This part moves with a valve actuator's rod, works two end switches and carries the position mark. Datum: the rod's lower end face, on its axis.

- **Rod:** 25 mm across, with a 12 mm stem entering its centre from below. It rises 25 mm to open.
- **Switches:** plungers 35 mm to the right and 2.1 mm forward of the axis. Shut, an upward plunger has its free tip 17.3 mm below the datum. Open, a downward one has its tip 16.7 mm below. Press each by 0.7 mm.
- **Mark:** at the front, 19 mm below the datum, seen through a 9 mm wide slot. Its carrier must stay within 24.2 mm of the axis.
- **Obstacles:** a fixed 38 mm tube round the stem, its top 5 mm below the datum when shut; a 27 mm housing bore round the rod; an 11 mm wide slot to the right.
- **Surroundings:** room air, about 66 °C during bakes.
- **Volume:** 300 a year.

Both jobs lie below the rod's end and outside the fixed tube, so the part is a flat ring with two legs bent down past the tube. It is laser cut from 2 mm 304 sheet and bent, which makes ring, legs and finger in one piece and needs no coating.

The ring is 26 mm across and passes the 27 mm bore. Its 12.4 mm hole clears the stem, and two M3 screws at 9.4 mm from the axis hold it in the rod's rim. At 2 mm thick it stays 3 mm above the tube.

The legs are 8 mm wide, to pass the 9 and 11 mm slots. Their inner faces are 21.5 mm from the axis, 2.5 mm outside the tube.

The right leg turns outward into a finger 16 to 18 mm below the rod's end. Its lower face presses one plunger by 0.7 mm and its upper face the other. It ends at 36.2 mm, past the plungers. The front leg has an M4 thread for the mark.

CAD program (OpenSCAD, mm):

```openscad
// Striker. Screwed under the rod: one leg carries the pointer, the other the finger that works the switches.
// z = 0 is the ring's underside, 2 mm below the rod's end face; the front is -y.

$fn = 96;

STEM_D = 12;
STRIP_T = 2;
STRIP_W = 8;
STRIKER_HUB = 26;
STRIKER_HOLE = STEM_D + 0.4;
STRIKER_SCREWS = [for (x = [-9.4, 9.4]) [x, 0]];
LEG_X = 23.5;
POINTER_DROP = 17;
POINTER_TAIL = 4.5;
FINGER_DROP = 16;
FINGER_X = 36.2;
eps = 0.01;

mid = STRIP_T / 2;
leg = LEG_X - STRIP_T / 2;
bend = 1.5 * STRIP_T;  // radius of the strip's centreline
r_in = bend - mid;
r_out = bend + mid;

function arc(c, r, from, to, n = $fn / 4) =
    [for (i = [0 : n]) let (a = from + (to - from) * i / n) c + r * [cos(a), sin(a)]];

module disc(d, z0, z1, at = [[0, 0]]) {
    for (p = at)
        translate([p[0], p[1], z0])
            cylinder(d = d, h = z1 - z0);
}

module pointer() {
    top = [-leg + bend, mid - bend];
    end = -POINTER_DROP - POINTER_TAIL;
    rotate([90, 0, 90])
        linear_extrude(STRIP_W, center = true)
            polygon(concat(
                [[0, 0]],
                arc(top, r_in, 90, 180),
                [[-leg + mid, end], [-leg - mid, end]],
                arc(top, r_out, 180, 90),
                [[0, STRIP_T]]
            ));
}

module finger() {
    top = [leg - bend, mid - bend];
    low = [leg + bend, mid - FINGER_DROP + bend];
    rotate([90, 0, 0])
        linear_extrude(STRIP_W, center = true)
            polygon(concat(
                [[0, STRIP_T]],
                arc(top, r_out, 90, 0),
                arc(low, r_in, 180, 270),
                [[FINGER_X, STRIP_T - FINGER_DROP], [FINGER_X, -FINGER_DROP]],
                arc(low, r_out, 270, 180),
                arc(top, r_in, 0, 90),
                [[0, 0]]
            ));
}

module striker() {
    difference() {
        union() {
            pointer();
            finger();
            disc(STRIKER_HUB, 0, STRIP_T);
        }
        disc(STRIKER_HOLE, -eps, STRIP_T + eps);
        disc(3.4, -eps, STRIP_T + eps, STRIKER_SCREWS);
        translate([0, 0, -POINTER_DROP])
            rotate([90, 0, 0])
                cylinder(d = 4, h = LEG_X + eps);  // M4
    }
}

striker();
```
